- Drives the neck of a reception robot, and slips when somebody forces the head.
- Datum: the neck axis and the lower face of the lower bearing; depths go down.
- Pinion: brass, 24 teeth, module 1, 20°, on an axis 42 mm away, from 15 to 23 deep.
- Post: aluminium, 24.98 mm; the gear runs on it and slips round it.
- Above: the bearing's inner ring, 25 to 28.8 mm across. The gear must bear on this ring and touch nothing outside it.
- Below: a friction washer, 25.2 to 40 mm across, its upper face 22.5 deep. Springs press the stack with 330 N.
- Slip torque: 2.5 N m. Dry, indoors, no regular greasing.
- 1,000 a year.

Centres of 42 mm and a 24-tooth pinion call for 60 teeth. At slip the teeth carry 2.5 N m / 30 mm = 83 N; on a 7 mm face that is about 28 MPa at the root. Aluminium 7075 is ample and light, and differs from the brass it meshes with. The blank is turned, then hobbed.

The difficulty is the bore. Bare aluminium slipping on an aluminium post would gall, so the gear is hard anodised 0.03 mm thick. About half of the coat grows outward on each side, so the bore is turned to 25.03 mm and closes to 25.00, which leaves 0.02 mm of play.

A 36 mm hub carries the spring force up from the wheel to the bearing. It ends in a nose 28.5 mm across and 1.5 mm long, which meets the inner ring alone. The wheel's lower face is flat and wider than the friction washer, so the whole washer works.

The model, in CadQuery:

```python
"""Neck gear."""

import math
import cadquery as cq

HORN = 15
MODULE = 1
GEAR_TEETH = 60
PINION_W = 8
GEAR_W = 7
BACKLASH = 0.08
GEAR_BACK = HORN + PINION_W - 0.5  # from the lower face of the lower bearing down to the gear's lower face
NECK_BEARING = (25, 37, 7)
POST_NECK = NECK_BEARING[0] + 3.5


def teeth(count):
    pitch, base = MODULE * count / 2, MODULE * count / 2 * math.cos(math.radians(20))
    root, tip = pitch - 1.25 * MODULE, pitch + MODULE

    def involute(radius):
        angle = math.acos(min(base / radius, 1))
        return math.tan(angle) - angle

    def flank(r):
        return (math.pi * MODULE / 2 - BACKLASH) / 2 / pitch + involute(pitch) - involute(r)

    def spot(r, turn):
        return (r * math.cos(turn), r * math.sin(turn))

    outline = cq.Workplane("XY", origin=(0, 0, -GEAR_BACK))
    for k in range(count):
        middle = 2 * math.pi * k / count
        up, down = ([spot(r, middle + way * flank(r)) for r in (root, pitch, tip)] for way in (-1, 1))
        outline = outline.lineTo(*up[0]) if k else outline.moveTo(*up[0])
        outline = outline.threePointArc(up[1], up[2]).lineTo(*down[2]).threePointArc(down[1], down[0])
    return outline.close()


HARD_COAT = 0.03  # the neck gear slips on an aluminium post, so it is hard anodised; the coat closes its bore to size

count, bore, hub, nose = GEAR_TEETH, NECK_BEARING[0] + HARD_COAT, 36, POST_NECK

# The hub; its nose bears on the inner ring of the bearing
boss = (
    cq.Workplane("XY", origin=(0, 0, GEAR_W - GEAR_BACK))
    .circle(hub / 2)
    .extrude(GEAR_BACK - GEAR_W - 1.5)
    .faces(">Z")
    .edges()
    .chamfer(0.3)
    .faces(">Z")
    .workplane()
    .circle(nose / 2)
    .extrude(1.5)
)

wheel = teeth(count).extrude(GEAR_W).union(boss).faces(">Z").workplane().hole(bore)
wheel = wheel.edges("%CIRCLE").filter(lambda e: abs(e.radius() - bore / 2) < 1e-4).chamfer(0.3)

result = wheel
```
